On top of a 12 kV breaker pole, live screw heads stand up to 10 mm above an insulating bulkhead, 66 mm behind the pole's axis and up to 46 to each side, and they need an insulating hood that still lets warm air out. The bulkhead is the datum: two ribs cross it 35 before and behind the axis, 7 wide and 19 high; it has 30 mm vents 55 in front of the axis and 36 to each side, and an M6 thread between these. Round it stands the housing's wall, 133 apart inside and with its rim 44.5 up, on which the hood should close at the rear, where the rim lies 83 to 88 behind the axis; in front the wall's inside is 98 from the axis, and the rim there falls to 38; 4,500 hoods are needed a year, and a fitter must be able to take one off from above.

The hood has to insulate, stand near warm terminals and come off with one screw. I cast it in epoxy by pressure gelation, with 4 mm walls and 0.75° of draft.

The side walls reach down to the bulkhead, just inside the housing, and notches let them stand astride the two ribs. The end walls stop 44.5 mm up, level with the rear rim. At the rear a skirt lies on the rim and closes the joint towards the live arm. At the front the gap stays open, so air from the vents leaves there.

The single M6 screw sits at the bottom of a 19 mm well that runs up through the roof. A driver reaches it from above, and the well's wall keeps screw and tool apart from the live heads. The well's floor is 6 mm thick and rests on the bulkhead, so tightening doesn't bend the hood. The roof is flat for 72 mm across, slopes down from there to both sides, and stands 120 mm above the bulkhead.

The part in build123d (millimetres):

```python
"""Pole cap. Hood over the upper terminal; warm air leaves in front of it.

x runs forward from the pole's axis, z up; the bulkhead's top is at z = 189.5.
"""

from math import acos, radians, sin, tan
from build123d import *

FRONT = (1, 0, 0)
RIGHT = (0, 1, 0)
UP = (0, 0, 1)
SIDES = (-1, 1)
CLEAR = {3: 3.4, 4: 4.5, 5: 5.5, 6: 6.6, 8: 9, 10: 11, 12: 13.5}  # ISO 273, medium
WIDE_WASHER_M6 = (6.4, 18, 1.6)  # ISO 7093
DRAFT = 1
SHELL_HIGH = 234
SHELL_DRAFT = 0.75
SHELL_END = 106
SHELL_FLAT = 80
SHELL_HALF = 75
SHELL_NECK = 88
ARM_H = 170
ARM_T = 15
SLEEVE_WEB = 6
CAP_TOP, CAP_KNEE, CAP_END, CAP_HALF, CAP_RIDGE = 310, 256, 84, 62, 36
CAP_WALL, CAP_SCREW_X = 4, 55
BULKHEAD = (ARM_H + ARM_T / 2, ARM_H + ARM_T / 2 + 12)
BULKHEAD_RIB_X = 35
BULKHEAD_RIB_H = 19


def on_z(z):
    return Plane.XY.offset(z)


def at(point, way=UP, across=None):
    """A place with the piece's z along way and its x along across."""
    return Location(Plane(point, across or (RIGHT if way[0] else FRONT), way))


def outline(corners):
    """A face through corners (u, v) or (u, v, radius)."""
    if sum(a[0] * b[1] - a[1] * b[0] for a, b in zip(corners, corners[1:] + corners[:1])) < 0:
        corners = corners[::-1]
    points, runs, edges = [Vector(*c[:2]) for c in corners], [], []
    for k, (corner, here) in enumerate(zip(corners, points)):
        if len(corner) == 2:
            runs.append([here])
            continue
        back, on = (points[k - 1] - here).normalized(), (points[(k + 1) % len(points)] - here).normalized()
        half, r = acos(back.dot(on)) / 2, corner[2]
        runs.append([here + back * (r / tan(half)), here + (back + on).normalized() * (r / sin(half) - r), here + on * (r / tan(half))])
    for run, following in zip(runs, runs[1:] + runs[:1]):
        if len(run) == 3:
            edges.append(Edge.make_three_point_arc(*run))
        if (following[0] - run[-1]).length > 1e-6:
            edges.append(Edge.make_line(run[-1], following[0]))
    return Face(Wire(edges))


def bosses(d, length, way, points, mode=Mode.ADD):
    with Locations(*[at(point, way) for point in points]):
        Cylinder(d / 2, length, align=(Align.CENTER, Align.CENTER, Align.MIN), mode=mode)


def cones(d, length, way, points, draft=DRAFT, mode=Mode.ADD):
    """Bosses or cores that narrow along way."""
    with Locations(*[at(point, way) for point in points]):
        Cone(d / 2, d / 2 - length * tan(radians(draft)), length, align=(Align.CENTER, Align.CENTER, Align.MIN), mode=mode)


def holes(d, depth, way, points):
    bosses(d, depth, way, points, Mode.SUBTRACT)


def rectangle(us, vs):
    return outline([(us[0], vs[0]), (us[1], vs[0]), (us[1], vs[1]), (us[0], vs[1])])


def rounded(us, vs, radius):
    return outline([(us[0], vs[0], radius), (us[1], vs[0], radius), (us[1], vs[1], radius), (us[0], vs[1], radius)])


def both(half):
    return -half, half


def mirrored(half):
    """Corners on the side v > 0, and their twins."""
    return half + [(c[0], -c[1], *c[2:]) for c in half[::-1]]


def gable(half):
    """A section across y from the corners of its right half."""
    return Plane.YZ * outline([(s * y, *rest) for s in SIDES for y, *rest in half[::s]])


def hood(inset):
    """The cap's body from the bulkhead up, with draft; inset gives the room inside."""
    foot, grow = BULKHEAD[1], (CAP_KNEE - BULKHEAD[1]) * tan(radians(SHELL_DRAFT)) - inset
    with BuildPart() as body:
        extrude(on_z(foot) * rectangle(both(CAP_END + grow), both(CAP_END)), CAP_TOP - foot, taper=SHELL_DRAFT)
        section = gable([(CAP_HALF + grow, foot), (CAP_HALF - inset, CAP_KNEE - inset / 4, 3), (CAP_RIDGE - 0.6 * inset, CAP_TOP - inset, 2)])
        extrude(section, SHELL_END, both=True, mode=Mode.INTERSECT)
    return body.part


foot, rim = BULKHEAD[1], SHELL_HALF - SHELL_HIGH * tan(radians(SHELL_DRAFT))
well = WIDE_WASHER_M6[1] + 1
with BuildPart() as cap:
    # the rear skirt lies on the shell's rim
    skirt = outline(mirrored([(-SHELL_NECK, 52), (-SHELL_FLAT + 2, rim - 1), (-SHELL_FLAT + 7, rim - 1), (-SHELL_FLAT + 2, CAP_HALF - 4)]))
    extrude(on_z(SHELL_HIGH) * skirt, CAP_KNEE - SHELL_HIGH, taper=SHELL_DRAFT)
    extrude(gable([(rim, SHELL_HIGH), (rim, SHELL_HIGH + 1), (CAP_HALF - 4, CAP_KNEE)]), SHELL_END, both=True, mode=Mode.INTERSECT)
    add(hood(0))
    add(hood(CAP_WALL), mode=Mode.SUBTRACT)
    extrude(Plane.XZ * rounded((-CAP_END - 13, -CAP_END + 3), (CAP_TOP - 25, CAP_TOP - 12), 1.5), 10, both=True)
    extrude(Plane.XZ * rounded((CAP_END - 3, CAP_END + 4), (CAP_TOP - 34, CAP_TOP - 26), 1.5), 10, both=True)
    for s in SIDES:  # only the side walls reach down to the bulkhead, astride its ribs
        end = [(s * 69, foot), (s * 70, SHELL_HIGH), (s * SHELL_END, SHELL_HIGH), (s * SHELL_END, foot)]
        notch = [(s * BULKHEAD_RIB_X + u, *rest) for u, *rest in ((-5, foot), (-4, foot + BULKHEAD_RIB_H + 1, 2), (4, foot + BULKHEAD_RIB_H + 1, 2), (5, foot))]
        for corners in (end, notch):
            extrude(Plane.XZ * outline(corners), SHELL_HALF, both=True, mode=Mode.SUBTRACT)
    cones(well + 2 * CAP_WALL, CAP_TOP - foot, UP, [(CAP_SCREW_X, 0, foot)], -SHELL_DRAFT)  # well for the screw
    cones(well, CAP_TOP - foot, UP, [(CAP_SCREW_X, 0, foot + SLEEVE_WEB)], -SHELL_DRAFT, Mode.SUBTRACT)
    holes(CLEAR[6], SLEEVE_WEB, UP, [(CAP_SCREW_X, 0, foot)])

result = cap.part
```
